A wheel has to turn round a lift motor that sits inside its hub; this part is the fixed axle between them. Positions are from the wheel's middle plane, outboard positive. Two bearings of 35 mm bore lie between -6 and +6 mm, with inner rings 37.6 mm outside. A 0.8 mm spiral ring for a 35 mm shaft, groove 33.9 × 1 mm, retains them. The plastic leg fills -17 to -11 mm, with a 37.8 mm hole and four M3 threads on a 46 mm circle, reached from behind. The motor, 28 mm in diameter, stands on a plate whose face is at -19 mm. Three 2.6 mm leads leave the side of its base, and it needs cooling air. Thrust is 13 N outboard; the leaning wheel puts up to about 90 N on a bearing, when the robot pushes itself up from the floor. Make eight a year.

Thrust pulls outboard, so the flange goes behind the leg: 13 N then presses it against the plastic instead of pulling on the threads.

The part is turned from 6061-T6 bar. Journal, pilot, flange face, groove and bore come from one chucking, which keeps them true to each other. The 32 mm bore leaves 2 mm of air round the motor. The 34.98 mm journal then has a 1.5 mm wall, and 0.95 mm under the groove. In plastic, such a wall next to a hot motor would creep.

The 37.5 mm pilot ends at -6 mm as the bearings' shoulder. It touches only the inner ring. The groove leaves 0.1 mm of end play.

Four windows, 10 mm wide, are milled from the back up to -7.5 mm. One passes the three leads, 7.8 mm side by side, and they let air through. They split the 53 mm flange into four pads, one at each screw.

The model, in CadQuery:

```python
"""Spigot. Tube round the lift motor, on which the wheel bearings sit. Thrust pulls its flange against the back of the leg."""

import math
import cadquery as cq

M3_CLEAR = 3.4
LEAD_IN = 0.5
BEARING_W = 5
RIB_W = 2
BEARING_END = RIB_W / 2 + BEARING_W
LEG_FACE = -11
LEG_T = 6
LEG_BACK = LEG_FACE - LEG_T
SPIGOT_D = 34.98
SPIGOT_BORE = 32
PILOT_D = 37.5
FLANGE_D, FLANGE_T, FLANGE_PCD = 53, 2, 46
AIR_WINDOW_W, AIR_WINDOW_TOP = 10, -7.5
CLIP_GROOVE_D = 33.9
CLIP_GROOVE_W = 1
CLIP_T = 0.8
CLIP_MARGIN = 1.5
END_PLAY = 0.1
CLIP_Z = BEARING_END + END_PLAY
SPIGOT_TOP = CLIP_Z + CLIP_T + CLIP_MARGIN
MOTOR_Z = LEG_BACK - FLANGE_T


def polar(r, degrees):
    return r * math.cos(math.radians(degrees)), r * math.sin(math.radians(degrees))


FLANGE_HOLES = [polar(FLANGE_PCD / 2, 45 + 90 * i) for i in range(4)]

r, bore, edge, groove_top = SPIGOT_D / 2, SPIGOT_BORE / 2, LEAD_IN, CLIP_Z + CLIP_T
spigot = (
    cq.Workplane("XZ")
    .polyline([
        (bore, MOTOR_Z), (FLANGE_D / 2, MOTOR_Z), (FLANGE_D / 2, LEG_BACK), (PILOT_D / 2, LEG_BACK), (PILOT_D / 2, -BEARING_END), (r, -BEARING_END),
        (r, groove_top - CLIP_GROOVE_W), (CLIP_GROOVE_D / 2, groove_top - CLIP_GROOVE_W), (CLIP_GROOVE_D / 2, groove_top), (r, groove_top),
        (r, SPIGOT_TOP - edge), (r - edge, SPIGOT_TOP), (bore, SPIGOT_TOP),
    ])
    .close()
    .revolve(360, (0, 0, 0), (0, 1, 0))
)

air_window = cq.Workplane("XY", origin=(0, 0, AIR_WINDOW_TOP)).rect(2 * FLANGE_D, AIR_WINDOW_W).extrude(-FLANGE_D)
spigot = spigot.cut(air_window).cut(air_window.rotate((0, 0, 0), (0, 0, 1), 90))

holes = cq.Workplane("XY", origin=(0, 0, MOTOR_Z)).pushPoints(FLANGE_HOLES).circle(M3_CLEAR / 2).extrude(FLANGE_T)
result = spigot.cut(holes)
```
